This plate backs a 300 mm suction pad far out on a hand-turned glass lifter's arm, indoors, at up to 70 kPa below the room, 1,200 a year. From the centre of its back face, two 6 mm brackets bolt on with M8 x 18 screws at 28 mm along and 48 mm across, on all four sides, two springs 15 mm in diameter press at 28 mm along, and a G1/4 hose elbow with a 17 mm hexagon goes 91 mm out, 80° round from the along line, with an 18 x 2 mm filter screen under it on the glass side. A rubber seal is stretched over the 240 mm rim and grips with a bead 6 mm high and 2 mm deep that starts 11 mm below the back, no air may leak past any fastener, and the brackets pull with up to 1.96 kN.

This plate hangs far out on an arm that is turned by hand, so I use aluminium 6061. It is a slice sawn from round bar and turned on both sides, which also cuts the groove for the seal's bead.

The thickness is 20 mm because of the screws. Their holes are blind, so no air can pass the threads: 14 mm of thread takes the 12 mm of screw below the bracket, and the drill's point ends 2 mm above the glass side.

Bending is slight. Even if the pane pulled only at the rim, 92 mm beyond the nearest screws, 0.98 kN x 92 mm = 90 N m would give under 6 MPa across the middle.

The back is flat to 204 mm diameter, which gives the elbow's hexagon a full seat, then falls 2 mm to the rim. Two round seats, 16 mm wide and 3 mm deep, keep the springs in place. The screen drops into a shallow seat at the port, where the rubber keeps it in.

CAD program (build123d, mm):

```python
"""Pad plate."""

from math import cos, radians, sin, tan
from build123d import *

PITCH = {3: 0.5, 4: 0.7, 5: 0.8, 6: 1, 8: 1.25, 10: 1.5, 16: 2}  # ISO metric coarse
G14 = (13.16, 1.337)
PAD_PLATE_D = 240
PAD_PLATE_T = 20
PAD_FLAT_D, PAD_CROWN = 204, 2
BEAD_Z = 11
BEAD_H = 6
BEAD_DEPTH = 2
PORT_R, PORT_ANGLE, SCREEN_D, SCREEN_T = 91, 80, 18, 2
BRACKET_SCREW_S, BRACKET_SCREW_O = 28, 48
BRACKET_TAP, BRACKET_DRILL = 14, 16  # blind, so that no air passes the threads
PAD_SPRING_S = 28
PAD_SPRING_D = 15
SPRING_SEAT = 3
SPRING_SEAT_D = PAD_SPRING_D + 1
X, Y, Z = Vector(1, 0, 0), Vector(0, 1, 0), Vector(0, 0, 1)
UP = (Align.CENTER, Align.CENTER, Align.MIN)
SIDES = (1, -1)


def polar(radius, angle):
    return Vector(radius * cos(radians(angle)), radius * sin(radians(angle)))


def at(point, z_dir=Z, x_dir=None):
    """A place whose z points along z_dir."""
    z_dir = Vector(z_dir).normalized()
    return Location(Plane(point, x_dir or (Y if abs(z_dir.X) > 0.9 else X - z_dir * z_dir.X), z_dir))


PORT = polar(PORT_R, PORT_ANGLE)
BRACKET_SCREWS = [(i * BRACKET_SCREW_S, j * BRACKET_SCREW_O) for j in SIDES for i in SIDES]


def holes(diameter, depth, way, *points):
    """Round holes that start at the points and run along way."""
    with Locations(*[at(p, way) for p in points]):
        Cylinder(diameter / 2, depth, align=UP, mode=Mode.SUBTRACT)


def drilled(diameter, depth, way, *points):
    """Blind holes with the drill's point."""
    holes(diameter, depth, way, *points)
    with Locations(*[at(Vector(p) + way * depth, way) for p in points]):
        Cone(diameter / 2, 0, diameter / 2 / tan(radians(59)), align=UP, mode=Mode.SUBTRACT)


def outline(plane, points, radii=()):
    """A closed outline; radii: (corner number, radius)."""
    with BuildSketch(plane) as section:
        with BuildLine():
            Polyline(*points, close=True)
        make_face()
        for k, radius in radii:
            fillet(section.vertices().sort_by_distance(Vector(points[k]))[0], radius)
    return section.sketch


def turned(points, radii=()):
    """Revolves a half section, given as (radius, z), about z."""
    revolve(outline(Plane.XZ, points, radii), Axis.Z)


def pad_rim(r):
    """The plate's rim with the groove that the seal's bead sits in, from its back down."""
    return [(r, -PAD_CROWN), (r, -BEAD_Z), (r - BEAD_DEPTH, -BEAD_Z), (r - BEAD_DEPTH, -BEAD_Z - BEAD_H), (r, -BEAD_Z - BEAD_H), (r, 1 - PAD_PLATE_T), (r - 1, -PAD_PLATE_T)]


with BuildPart() as part:
    turned([(0, 0), (PAD_FLAT_D / 2, 0), *pad_rim(PAD_PLATE_D / 2), (0, -PAD_PLATE_T)])
    holes(8, BRACKET_TAP, -Z, *BRACKET_SCREWS)
    drilled(8 - PITCH[8], BRACKET_DRILL, -Z, *BRACKET_SCREWS)
    holes(SPRING_SEAT_D, SPRING_SEAT, -Z, *[(i * PAD_SPRING_S, 0) for i in SIDES])
    holes(G14[0], PAD_PLATE_T, -Z, PORT)
    holes(SCREEN_D, SCREEN_T, Z, PORT - Z * PAD_PLATE_T)

result = part.part
```
